A sorting plate hangs outside the bowl of our vibratory feeder and needs a support at −34°. Radii are from the bowl's axis, heights from the bench.

- Bowl wall: upright, 304, outer radius 199.
- Sorting plate: 304. At this angle its underside falls outward at 21°, from 333.5 high at radius 211.7 to 324.5 at radius 235.
- Pan floor: top at 276.9. Rejected brackets, 14 mm high, travel along it under the support and may lie two deep.

The plate and the brackets on it weigh 0.14 kg. A second support shares them, but assume that this one takes all. The bowl twists to and fro at 95 Hz, which moves the plate ±0.46 mm sideways, across the support. It runs whole shifts in a dry room. Plan for 120 a year.

The support has to be stiff and still let rejects through below. I set its lower edge at 308 mm. That gives 31 mm over the pan floor, against 28 for two layers of brackets.

It is an upright plate standing out from the wall. Its top is level as far as radius 211.7 and then slopes at 21° under the sorting plate to radius 232, so it bears on most of the plate's width.

Shaking pushes it sideways, its weak direction: 0.14 × 0.00046 × (2π × 95)² = 23 N, acting 23 mm from the wall. At the root the section is 25.5 mm high and 3.04 thick, so the stress is 23 × 23 × 6 / (25.5 × 3.04²) = 13 N/mm². That is low enough for endless running.

304 welds to both neighbours. The part is flat, so laser cutting finishes its shape, and tumbling takes off the burr.

The model, in FreeCAD:

```python
"""Gauge stay: the support under the sorting plate, which is called the gauge here.

Drawn lying flat: x is the radius from the bowl's axis, y the height above the lower edge, which is 308 mm above the bench, and z the thickness.
The outer track and the fence lie outside the sorting plate and set its place.
"""

import math
import FreeCAD as App
import Part
from FreeCAD import Vector

SHEET = 1.9
PLATE = 3.04
ROOT_GAP = 0.05
WALL_IN = 197.1
WALL_R = WALL_IN + SHEET
GAUGE_W, GAUGE_STEP, GAUGE_ANGLES = 25, 0.1, (-25, -75)  # about the fence's centre; it carries the outer track's cone inward
GAUGE_STAY_ANGLE = -34
GAUGE_STAY_R = 232
FENCE_R, FENCE_OFFSET, FENCE_OFFSET_ANGLE = 278, 10, 130
OUTER_TRACK_W, OUTER_TRACK_Z, OUTER_TRACK_BANK, OUTER_TRACK_PITCH, OUTER_TRACK_ANGLES = 29, 316, 21, -9, (-38, -104)  # about the fence's centre
LIP_W, LIP_BANK = 6, -65
ARM_Z = 308


def polar(r, angle, centre=(0, 0)):
    return (centre[0] + r * math.cos(math.radians(angle)), centre[1] + r * math.sin(math.radians(angle)))


def bearing(point, centre=(0, 0)):
    return math.degrees(math.atan2(point[1] - centre[1], point[0] - centre[0]))


class Lane:
    """A strip that is rolled on edge, falls outward by its bank and runs clockwise. r and z place its upper outer edge at the start."""

    def __init__(self, r, z, width, bank, start, pitch=0, centre=(0, 0)):
        self.r = r
        self.z = z
        self.width = width
        self.bank = bank
        self.start = start
        self.pitch = pitch
        self.centre = centre

    @property
    def inner(self):
        return self.r - self.width * math.cos(math.radians(self.bank))

    def top(self, r, angle):
        return self.z + self.pitch * (self.start - angle) / 360 + (self.r - r) * math.tan(math.radians(self.bank))

    def underside(self, r, angle):
        return self.top(r, angle) - SHEET / math.cos(math.radians(self.bank))

    def own(self, r, angle):
        """A place about the bowl's axis, as radius and angle about the lane's centre."""
        return math.dist(polar(r, angle), self.centre), bearing(polar(r, angle), self.centre)


def reach_to(r, offset, angle):
    """How far an off-centre circle lies from the axis, at an angle from its offset."""
    along, across = polar(offset, angle)
    return along + math.sqrt(r**2 - across**2)


def fence_radius(angle, r=FENCE_R):
    return reach_to(r, FENCE_OFFSET, angle - FENCE_OFFSET_ANGLE)


FENCE_CENTRE = polar(FENCE_OFFSET, FENCE_OFFSET_ANGLE)
LIP_RISE = -math.sin(math.radians(LIP_BANK))
LIP = Lane(FENCE_R - SHEET - ROOT_GAP - SHEET * LIP_RISE, OUTER_TRACK_Z + LIP_W * LIP_RISE, LIP_W, LIP_BANK,
           OUTER_TRACK_ANGLES[0], OUTER_TRACK_PITCH, FENCE_CENTRE)
OUTER_TRACK = Lane(LIP.inner, OUTER_TRACK_Z, OUTER_TRACK_W, OUTER_TRACK_BANK,
                   OUTER_TRACK_ANGLES[0], OUTER_TRACK_PITCH, FENCE_CENTRE)
GAUGE = Lane(OUTER_TRACK.inner - ROOT_GAP, OUTER_TRACK.top(OUTER_TRACK.inner, GAUGE_ANGLES[0]) + GAUGE_STEP, GAUGE_W, OUTER_TRACK_BANK,
             GAUGE_ANGLES[0], OUTER_TRACK_PITCH, FENCE_CENTRE)


def flat_plate(thickness, *points):
    corners = [Vector(x, y, 0) for x, y in points]
    return Part.Face(Part.makePolygon(corners + corners[:1])).extrude(Vector(0, 0, thickness))


def under(lane, angle, *radii):
    """Corners of an upright arm that touch a lane's underside."""
    return [(r, lane.underside(*lane.own(r, angle)) - ROOT_GAP) for r in radii]


def arm_plate(low, *corners):
    return flat_plate(PLATE, *[(r, z - low) for r, z in corners])


def wall_arm(*seat):
    """Stands out from the bowl wall, high over the pan; its seat's corners run inward."""
    return arm_plate(ARM_Z, (WALL_R, ARM_Z), (seat[0][0], ARM_Z), *seat, (WALL_R, seat[-1][1]))


result = wall_arm(*under(GAUGE, GAUGE_STAY_ANGLE, GAUGE_STAY_R, fence_radius(GAUGE_STAY_ANGLE, GAUGE.inner)))
Part.show(result)
```
